Each of a robot car's two gearmotors lies on the deck and must be clamped there by one part that fits left and right alike, 40,000 a year. Take z = 0 at the deck, x outboard along the axle and y across: two M2 screws with nuts rise at (0, ±10) mm, 1.5 mm locating holes lie at (0, ±13), the motor can is 12 mm wide and 10 mm high with round sides and ends at x = 4, where the gearbox's 0.7 mm rear plate begins, and outboard of that plate the top 1 mm is free of gears from y = -3 to 1, up to x = 7. The same part carries half a battery box on a 3 mm tape pad, 20 by 28 mm, centred at x = -15, with the box's underside at z = 14.6; a hand adds 15 N there, at worst on the box's edge at y = ±27.5, the wheel pushes up with 16 N at x = 20 and is at times pulled off outward, and the motor stalls at 37 mN m.

Clamping, locating and carrying the box can all go into one ABS moulding.

A saddle 12.4 mm long fits over the can with a roof at 10 mm. The feet start 0.25 mm above the deck, so the roof meets the motor first and the screws clamp it whatever the tolerances. Nuts sit in hexagon pockets in two round ears, so only a screwdriver is needed, from below. A 1.4 mm peg under each ear squares the axle.

At the outboard end a hook reaches over the gearbox's rear plate and 0.8 mm down its outboard face, with 0.15 mm of play. It keeps the motor in place when a wheel is pulled off.

The top continues inboard as a shelf the size of the tape pad, 1.6 mm thick. The pad's middle is 6.6 mm beyond the saddle, so 15 N gives 99 N mm and about 8 MPa in the plate alone; ribs up to 2.2 mm deep, along and across, stiffen it for loads on the box's edge. Turned by half a turn, the part fits the other side.

CAD program (build123d, mm):

```python
"""Motor bracket."""

from functools import cache
from build123d import *

DRAFT = 0.6  # degrees, the usual draft of the moulded walls
LEAD_IN = 0.3
MOTOR_W = 12
MOTOR_H = 10
GEARBOX_L = 9
MOTOR_X = 43  # the gearbox overhangs the deck and reaches into the hub
PLATE = 0.7
M2_CLEAR = 2.2
EAR_X, EAR_Y, EAR_R, EAR_H = 30, 10, 4, 3.3
BRACKET_L, BRACKET_W, BRACKET_H, BRACKET_EDGE_R = 12.4, 15, 11.6, 1.2
NUT_AF = 4
NUT_SEAT = 1.5
CLAMP_GAP = 0.25  # the saddle lies on the can while the feet are this far off the deck, so the screws clamp the motor at any tolerance
DOWEL_Y = 13
DOWEL_D = 1.4
DOWEL_L = 1.2
HOOK_L, HOOK_Y, HOOK_LIP_Y, HOOK_LIP_H, HOOK_PLAY = 2.5, (-2.6, 5.4), (-2.6, 0.6), 0.8, 0.15  # holds the motor when its wheel is pulled off
SHELF_X, SHELF_W, SHELF_RIB_H = (5, 25), 28, 2.2  # each bracket's top runs inward as a shelf for the battery box; x from the car's middle
RIB = 1.1
PAD_L = SHELF_X[1] - SHELF_X[0]
PAD_X = sum(SHELF_X) / 2
PAD_CORNER_R = 1
SIDES = (-1, 1)  # the two sides of y = 0


def block(x, y, z, mode=Mode.ADD):
    """A box in the part that is being built; each size is (from, to), or a width about 0."""
    spans = [s if isinstance(s, tuple) else (-s / 2, s / 2) for s in (x, y, z)]
    with Locations(tuple(sum(s) / 2 for s in spans)):
        Box(*(abs(b - a) for a, b in spans), mode=mode)


def rod(d, z0, z1, mode=Mode.ADD):
    """A cylinder along z in the part that is being built."""
    with Locations((0, 0, (z0 + z1) / 2)):
        Cylinder(d / 2, abs(z1 - z0), mode=mode)


def level(z):
    return Plane.XY.offset(z)


def saddle():
    """The room for the N20 can under the bracket."""
    r = MOTOR_W / 2 + 0.05
    with BuildPart() as room:
        with BuildSketch(Plane.YZ):
            with BuildLine():
                Polyline((-r, MOTOR_H / 2), (-r - 0.1, 0), (r + 0.1, 0), (r, MOTOR_H / 2))
                CenterArc((0, MOTOR_H / 2), r, 0, 180)
            make_face()
            Rectangle(BRACKET_W, MOTOR_H, align=(Align.CENTER, Align.MIN), mode=Mode.INTERSECT)
        extrude(amount=BRACKET_L, both=True)
    return room.part


SHELF_END, SHELF_ROOT = (x - EAR_X for x in SHELF_X)


@cache
def make_motor_bracket():
    """z = 0 is the deck, x = 0 the screws; the gearbox's rear plate lies between the face at +x and the hook's lip."""
    room, back = saddle(), EAR_R - BRACKET_L
    with BuildPart() as bracket:
        with BuildSketch(level(CLAMP_GAP)):
            with Locations((EAR_R, 0)):
                Rectangle(EAR_R - SHELF_ROOT + 0.15, BRACKET_W, align=(Align.MAX, Align.CENTER))
        extrude(amount=BRACKET_H - CLAMP_GAP, taper=DRAFT)
        fillet(bracket.edges().group_by(Axis.Z)[-1].filter_by(Axis.X), BRACKET_EDGE_R)
        fillet(bracket.faces().sort_by(Axis.X)[-1].edges().filter_by(lambda e: e.center().Z > 1), 0.4)
        with BuildSketch(level(MOTOR_H)):  # under the shelf the walls draw downward
            with Locations((SHELF_ROOT, 0)):
                Rectangle(SHELF_ROOT - back, BRACKET_W, align=(Align.MAX, Align.CENTER))
        extrude(amount=CLAMP_GAP - MOTOR_H, taper=DRAFT)
        with BuildSketch(level(MOTOR_H)):  # shelf
            with Locations((PAD_X - EAR_X, 0)):
                RectangleRounded(PAD_L, SHELF_W, PAD_CORNER_R)
        extrude(amount=BRACKET_H - MOTOR_H, taper=DRAFT)
        for s in SIDES:  # ribs along the shelf and across it
            with BuildSketch(Plane.XZ.offset(s * (BRACKET_W / 2 - RIB / 2 - 0.15))):
                Polygon((back + 0.5, MOTOR_H), (SHELF_END + 1, MOTOR_H), (SHELF_END + 1, MOTOR_H - 0.5), (back + 0.5, MOTOR_H - SHELF_RIB_H), align=None)
            extrude(amount=RIB / 2, both=True)
        with BuildSketch(Plane.YZ.offset(back + 0.3)):
            half = [(BRACKET_W / 2 - 0.5, MOTOR_H - SHELF_RIB_H), (SHELF_W / 2 - 1, MOTOR_H - 0.5), (SHELF_W / 2 - 1, MOTOR_H)]
            Polygon(*half, *[(-y, z) for y, z in reversed(half)], align=None)
        extrude(amount=RIB)
        with BuildSketch(level(CLAMP_GAP)):
            SlotCenterToCenter(2 * EAR_Y, 2 * EAR_R, rotation=90)
        extrude(amount=EAR_H - CLAMP_GAP, taper=DRAFT)
        with GridLocations(0, 2 * DOWEL_Y, 1, 2):
            rod(DOWEL_D, -DOWEL_L, CLAMP_GAP)
        chamfer(bracket.edges().group_by(Axis.Z)[0], LEAD_IN)
        add(room, mode=Mode.SUBTRACT)
        lip, tip = MOTOR_X - GEARBOX_L + PLATE + HOOK_PLAY - EAR_X, EAR_R + HOOK_L
        block((EAR_R - 1, tip), HOOK_Y, (MOTOR_H + 0.1, BRACKET_H))
        block((lip, tip), HOOK_LIP_Y, (MOTOR_H - HOOK_LIP_H, BRACKET_H))
        with BuildSketch(level(NUT_SEAT)):
            with GridLocations(0, 2 * EAR_Y, 1, 2):
                RegularPolygon(NUT_AF / 2 + 0.08, 6, major_radius=False)
        extrude(amount=EAR_H - NUT_SEAT, taper=-3, mode=Mode.SUBTRACT)
        with GridLocations(0, 2 * EAR_Y, 1, 2):
            rod(M2_CLEAR, 0, EAR_H, Mode.SUBTRACT)
    return bracket.part


result = make_motor_bracket()
```
